- Design the lever that lifts a small robot's leg. It turns about a level servo shaft and carries the leg's pivot 75 mm away, parallel to the shaft.
- Datum: the lift axis, at the face of a fixed ear; distances run aft along the axis.
- Ear end: a 3 mm shoulder screw stands out forward from the ear, shoulder 2 mm long, head 5 mm.
- Drive end: a servo horn. The near face of its arm is at 32.6 mm, its 7 mm hub reaches 2.1 mm nearer, and a 2 mm screw passes the arm 11.7 mm from the axis.
- The servo lies between the two; its upper corners reach 12.3 mm from the axis.
- Beside the horn, a fixed wall ends 6.2 mm inboard of the axis and 3 mm below it, so 6.9 mm away.
- Leg: a 3.2 mm tongue, its middle at 15 mm, on a brass sleeve 4 mm across and 8 mm long that a nut clamps.
- Torque 0.245 N m; lean 9 to 45 degrees from upright.
- 120 a year, used indoors.

The lever must straddle a servo and end in a narrow pivot, so it is an A: two struts 2.2 mm thick that meet in a fork. An arch 1.4 mm thick ties them over the servo. It springs 14.2 mm from the axis, outside the 12.3 mm that the servo's corners reach.

It is printed solid in PETG on one edge, so the beads run along the struts. Their depth tapers from 11 mm at the axis, and the whole part is tilted 1.3 degrees so that one edge lies flat on the bed.

The horn's hub sits in a closed 7.2 mm eye, which centres it. The screw carries the torque: 245 / 11.7 = 21 N, into a boss that lengthens its thread. Just there the strut sees 245 N mm / 40 mm³ = 6 MPa.

The fork's gap is 3.6 mm. Its cheeks are reamed in line to 4.03 mm and measure 7.8 mm overall, so the nut clamps the 8 mm sleeve and not the plastic.

The part in CadQuery (millimetres):

```python
"""Yoke. Two struts, an arch over the servo and a fork, tilted so that one of its tapering edges lies level.

The origin is on the lift axis in the fork's middle plane, 15.05 mm aft of the ear's front face; x runs to the fork and y aft.
CARRIER_FRONT is that face, and LIFT_SERVO_X the servo's bottom; they, YOKE_FRONT and YOKE_REAR count from a plane 21.5 mm aft of the face.
"""

import math
import cadquery as cq

PLAY = 0.3  # on both sides of the ear, and under the shoulder screw's head
FIT = 0.2  # play at the horn's hub, the shoulder screw's head and the leg's tongue
LEAD_IN = 0.4
PIN_DRILL = 3.1
SMALL_PILOT = 1.6
HORN_HUB_D = 7
HORN_ARM_Z = 29.1
HORN_SCREWS = (6.5, 11.7)
EAR_T = 3.2
CARRIER_FRONT = -21.5
LIFT_SERVO_X = CARRIER_FRONT + EAR_T + PLAY
JOURNAL_L = 2
JOURNAL_HEAD_D = 5
YOKE_L, YOKE_TAIL, YOKE_KINK, YOKE_NECK, FORK_ROOT = 75, 11, 17, 54, 63
YOKE_DEEP, FORK_DEEP, FORK_W = 11, 7.6, 7.8
STRUT_T, STRUT_BOSS_D, STRUT_BOSS_H = 2.2, 4.6, 2.2
EYE_DRILL = HORN_HUB_D + FIT  # the rear strut's eye is a closed ring round the horn's hub
ARCH_SPRING, ARCH_RISE, ARCH_T = 14.2, 10, 1.4
YOKE_FRONT, YOKE_REAR = CARRIER_FRONT - PLAY - STRUT_T, LIFT_SERVO_X + HORN_ARM_Z
YOKE_W = YOKE_REAR - YOKE_FRONT
YOKE_TAPER = math.degrees(math.asin((YOKE_DEEP - FORK_DEEP) / 2 / YOKE_L))
TONGUE_T = 3.2
FORK_REAM = 4.03


def drill(at, out, d, depth, lead_in=LEAD_IN):
    """A hole with a chamfered mouth at a point, facing out."""
    mouth = cq.Solid.makeCone(d / 2 + lead_in, d / 2, lead_in, cq.Vector(*at), cq.Vector(*out) * -1)
    return cq.Workplane(cq.Plane(origin=at, normal=out)).circle(d / 2).extrude(-depth).union(cq.Workplane(obj=mouth))


def half_ellipse(rise, half_span):
    """The fork's side of an elliptical block, for the arch."""
    return (
        cq.Workplane("XY")
        .moveTo(ARCH_SPRING, -half_span)
        .ellipseArc(rise, half_span, -90, 90)
        .close()
        .extrude(YOKE_DEEP, both=True)
    )


half, inner, end = YOKE_W / 2, YOKE_W / 2 - STRUT_T, YOKE_L + FORK_DEEP / 2 + 0.3
deep = lambda x: YOKE_DEEP / 2 - x * math.tan(math.radians(YOKE_TAPER))

frame = (
    cq.Workplane("XY")
    .polyline([
        (-YOKE_TAIL, -half), (YOKE_KINK, -half), (YOKE_NECK, -FORK_W / 2), (end, -FORK_W / 2),
        (end, FORK_W / 2), (YOKE_NECK, FORK_W / 2), (YOKE_KINK, half), (0, half), (0, inner), (YOKE_KINK - 0.4, inner),
        (YOKE_NECK - 1, 1.8), (YOKE_NECK - 1, -1.8), (YOKE_KINK - 0.4, -inner), (-YOKE_TAIL, -inner),
    ])
    .close()
    .extrude(YOKE_DEEP, both=True)
)
arch = half_ellipse(ARCH_RISE + ARCH_T, inner + ARCH_T).cut(half_ellipse(ARCH_RISE, inner - 0.1))
slot = (
    cq.Workplane("XY")
    .box(20, TONGUE_T + 2 * FIT, 3 * YOKE_DEEP, centered=(False, True, True))
    .translate((FORK_ROOT, 0, 0))
)
frame = frame.union(arch).cut(slot)

edge = (
    cq.Sketch()
    .polygon([
        (-YOKE_TAIL, -deep(-YOKE_TAIL)), (end, -deep(end)), (end, deep(end)),
        (-YOKE_TAIL, deep(-YOKE_TAIL)), (-YOKE_TAIL, -deep(-YOKE_TAIL)),
    ])
    .vertices(">X")
    .chamfer(1.2)
    .reset()
)
frame = frame.intersect(cq.Workplane("XZ").placeSketch(edge).extrude(YOKE_W, both=True))

# the horn strut's end stays within 6.3 mm of the axis, to clear the fixed wall
eye = (
    cq.Workplane("XY")
    .box(YOKE_DEEP / 2, STRUT_T, YOKE_DEEP, centered=(False, False, True))
    .translate((-YOKE_DEEP / 2, inner, 0))
    .edges("|Y and <X")
    .chamfer(2.4)
)
frame = frame.union(eye).cut(drill((0, half, 0), (0, 1, 0), EYE_DRILL, STRUT_T, 0.3))

# the boss for the horn's outer screw
boss = cq.Solid.makeCone(
    STRUT_BOSS_D / 2 + STRUT_BOSS_H, STRUT_BOSS_D / 2, STRUT_BOSS_H,
    cq.Vector(HORN_SCREWS[1], inner, 0), cq.Vector(0, -1, 0),
)
frame = (
    frame.union(cq.Workplane(obj=boss))
    .cut(drill((HORN_SCREWS[1], half, 0), (0, 1, 0), SMALL_PILOT, STRUT_T + STRUT_BOSS_H, 0.2))
    .cut(drill((0, -half, 0), (0, -1, 0), JOURNAL_HEAD_D + 2 * FIT, STRUT_T + 2 * PLAY - JOURNAL_L, 0.2))
    .cut(drill((0, -inner, 0), (0, 1, 0), PIN_DRILL, STRUT_T, 0.1))
    .cut(drill((YOKE_L, -FORK_W / 2, 0), (0, -1, 0), FORK_REAM, FORK_W, 0.3))
)
yoke = frame.rotate((0, 0, 0), (0, 1, 0), YOKE_TAPER)

result = yoke
```
